- Outer shell of a bottle-top pump; joins valve block, pump housing and spout.
- Datum: bottle's axis, at the block's shoulder.
- Block: 38 mm across below the shoulder, with a 26 mm register, 2 mm high, on it. A 4 mm hole, 6 mm deep, lies 15.5 mm behind the axis. A nut with a 38 mm flange clamps from above.
- Bottle nut: turns below, its top 43.5 mm down.
- Housing: M46 × 1.5 thread, 10 mm long, from 2.5 mm up. Its window must end facing the spout. An M3 screw enters from behind, 8 mm up.
- Cock: 21.9 mm shank, axis 15 mm down, leaves forward; 24 mm barrel from 42.5 mm. An M3 screw pins it from one side at 38.8 mm.
- Spout arm: 32 mm wide, 1.8 mm walls, from 32 mm below to 1 mm above. It slides down at 34 mm on two inner rails, 26 mm apart and 1.2 mm thick at the foot, 1.8 mm thick at the top.
- 100 N pull and 1.5 N·m from the housing.
- Splashes, 121 °C steam. 10,000 yearly.

A 2.5 mm deck carries the load: it rests on the block's shoulder and is clamped by the nut. The 100 N pull shears it round the nut's flange with 100 / (π × 38 × 2.5) = 0.3 MPa. A 26.2 mm hole centres it on the register, and a peg in the block's hole keeps the spout in line with the valves.

PP stands splashes and steam, and injection moulding gives shell, thread and stub in one piece. Walls are mostly 2.2 to 2.8 mm and lean about 1 in 100.

The stub has the arm's outline, so the two run on flush. Its tongue reaches inside the arm, with slots for the rails. Stub and tongue are open below for the core. The tongue's end leans 4°, so that the mould's halves can shut on it without scraping.

The M46 thread is timed to bring the window over the spout. The rear M3 thread is drilled with the housing screwed home, which fixes that position for the pair. The hole for the cock's screw is in the tongue, where the arm hides it.

The model, in CadQuery:

```python
"""Lower body. z = 0 is the shell's lower edge, 43 mm below the block's shoulder; the spout points to -y.
BLOCK_Z, FLOW_Z, LOCK_Z, BODY_Z, ARM_Z and ARM_TOP count from a level 26 mm below that edge."""

from math import cos, radians, sin, tan
import cadquery as cq

DRAFT, SLOPE = 0.57, 0.01  # of deep walls, in degrees and as 1 in 100
SHUT_SLOPE = 0.07  # 4 degrees, where a mould's halves shut on each other
WALL = 2
PLAY = 0.2
BLOCK_Z = 16
BLOCK_H = 53
REGISTER_D = 26
PEG_Y, PEG_D, PEG_H = 15.5, 4, 5  # keys the lower body to the block
FLOW_Z = 54
SHANK_D = 22
GRUB_D = 3
LOCK_L = 8
LOCK_HOLE = 3.1
LOCK_X, LOCK_Y, LOCK_Z = 13.5, -38.8, 77  # the rear thread is drilled at assembly, through the hole of the housing as screwed home
BODY_Z, BODY_H, BODY_R, BODY_FLUTES, BODY_WALL = 26, 45.5, 25.3, 28, 2.5
HOUSING_THREAD = 46
HOUSING_THREAD_H = 10
BODY_FLUTE_DEPTH = 0.35
ARM_Y, ARM_Z, ARM_TOP, ARM_HALF, ARM_CORNER, ARM_WALL = -34, 37, 70, 16, 7.5, 1.8
SIDE_SLOPE = 0.02
TONGUE_L, TONGUE_WALL, RAIL_W, RAIL_X = 9.2, 2.2, 1.3, 13


def polar(r, angle):
    return r * cos(radians(angle)), r * sin(radians(angle))


def fluted(r, z):
    """A ring of shallow flutes between crests at this radius; one flute faces -y."""
    pitch = 360 / BODY_FLUTES
    middle = r * cos(radians(pitch / 2)) - BODY_FLUTE_DEPTH
    ring = cq.Workplane("XY", origin=(0, 0, z)).moveTo(*polar(r, -pitch / 2 - 90))
    for k in range(BODY_FLUTES):
        ring = ring.threePointArc(polar(middle, pitch * k - 90), polar(r, pitch * (k + 0.5) - 90))
    return ring.close().val()


def hood(row, inset=0, below=0):
    """A section of the spout arm: drafted sides and two round shoulders, carried on past the rim by below."""
    y0, z0, y1, z1, half, corner = row
    rise = cq.Vector(0, y1 - y0, z1 - z0)
    plane = cq.Plane((0, y0, z0), (1, 0, 0), cq.Vector(1, 0, 0).cross(rise))
    height = rise.Length - inset
    foot, top = half - inset + below * SIDE_SLOPE, half - inset - height * SIDE_SLOPE
    points = [(-foot, -below, 0), (foot, -below, 0), (top, height, 0), (-top, height, 0)]
    wire = cq.Wire.makePolygon([plane.toWorldCoords(p) for p in points], close=True)
    shoulders = sorted(wire.Vertices(), key=lambda v: v.Z)[-2:]
    return wire.fillet2D(corner - inset, shoulders)


def uprights(y, thick, x, z):
    """Two drafted ribs that stand on z and reach outward from x on either side."""
    height = ARM_TOP + WALL - z
    growth = 2 * height * tan(radians(DRAFT))
    rib = (
        cq.Workplane("XY", origin=(x + ARM_HALF / 2, y, z))
        .rect(ARM_HALF, thick)
        .workplane(offset=height)
        .rect(ARM_HALF + growth, thick + growth)
        .loft(ruled=True)
    )
    return rib.mirror("YZ", union=True)


def stub(inset, start, end, below=0):
    """A length of the arm's root section with a drafted end, in the lower body's coordinates."""
    low, high = ARM_Z - BODY_Z, ARM_TOP - BODY_Z
    return cq.Solid.makeLoft([hood((y, low, y + (high - low) * SLOPE, high, ARM_HALF, ARM_CORNER), inset, below) for y in (start, end)])


def tongue_end():
    """The tongue's end leans back, so that the mould parts along its edge."""
    return cq.Plane((0, ARM_Y - TONGUE_L, ARM_Z - BODY_Z), (1, 0, 0), (0, 1, -SHUT_SLOPE))


def lower_body_moulding():
    bore, thread, deck = BODY_R - BODY_WALL - 0.3, HOUSING_THREAD / 2, BLOCK_Z + BLOCK_H - BODY_Z
    tongue, top, lean = ARM_WALL + PLAY, BODY_H + HOUSING_THREAD_H, 1.2 * SLOPE * BODY_H
    shadow = stub(0.2, 0, ARM_Y, ARM_Z)
    body = cq.Workplane(obj=cq.Solid.makeLoft([fluted(BODY_R, 0), fluted(BODY_R - lean, BODY_H)])).cut(shadow)

    # under the stub the flutes draw downward
    under = cq.Workplane(obj=cq.Solid.makeLoft([fluted(BODY_R - lean, 0), fluted(BODY_R, BODY_H)])).intersect(shadow)

    # the stub, with a tongue and slots for the arm's rails
    beyond = cq.Workplane(tongue_end()).rect(100, 100).extrude(-10)
    root = (
        cq.Workplane(obj=stub(0, 0, ARM_Y))
        .union(cq.Workplane(obj=stub(tongue, 0, ARM_Y - TONGUE_L - 1)).cut(beyond))
        .cut(stub(BODY_WALL, 1, ARM_Y + WALL, 1))
        .cut(stub(tongue + TONGUE_WALL, 1, ARM_Y - TONGUE_L - 1, 1))
        .cut(uprights(ARM_Y - RAIL_W / 2 - 0.06, RAIL_W + PLAY, RAIL_X - PLAY, ARM_Z - 1).translate((0, 0, -BODY_Z)))
    )

    collar = (
        cq.Workplane("XZ")
        .polyline([(thread - BODY_WALL, BODY_H), (thread, BODY_H), (thread, top - 1), (thread - 1, top), (thread - BODY_WALL + 0.2, top)])
        .close()
        .revolve(360, (0, 0, 0), (0, 1, 0))
    )
    cavity = (
        cq.Workplane("XZ")
        .polyline([(0, 0), (bore, 0), (bore - lean, deck), (REGISTER_D / 2 + 0.1, deck), (REGISTER_D / 2 + 0.1, BODY_H), (0, BODY_H)])
        .close()
        .revolve(360, (0, 0, 0), (0, 1, 0))
    )
    flow = cq.Workplane("XZ", origin=(0, 0, FLOW_Z - BODY_Z)).circle(SHANK_D / 2 + PLAY).extrude(BODY_R + 1)
    peg = cq.Solid.makeCone(PEG_D / 2 - 0.1, PEG_D / 2 - 0.03, PEG_H, cq.Vector(0, PEG_Y, deck - PEG_H))
    return body.union(under).union(root).union(collar).cut(cavity).cut(flow).union(peg)


lock = cq.Workplane("YZ", origin=(LOCK_X, LOCK_Y, FLOW_Z - BODY_Z)).circle(LOCK_HOLE / 2).extrude(LOCK_L / 2, both=True)
grub = cq.Workplane("XZ", origin=(0, HOUSING_THREAD / 2, LOCK_Z - BODY_Z)).circle(GRUB_D / 2).extrude(LOCK_L / 2, both=True)

result = lower_body_moulding().cut(lock).cut(grub)
```
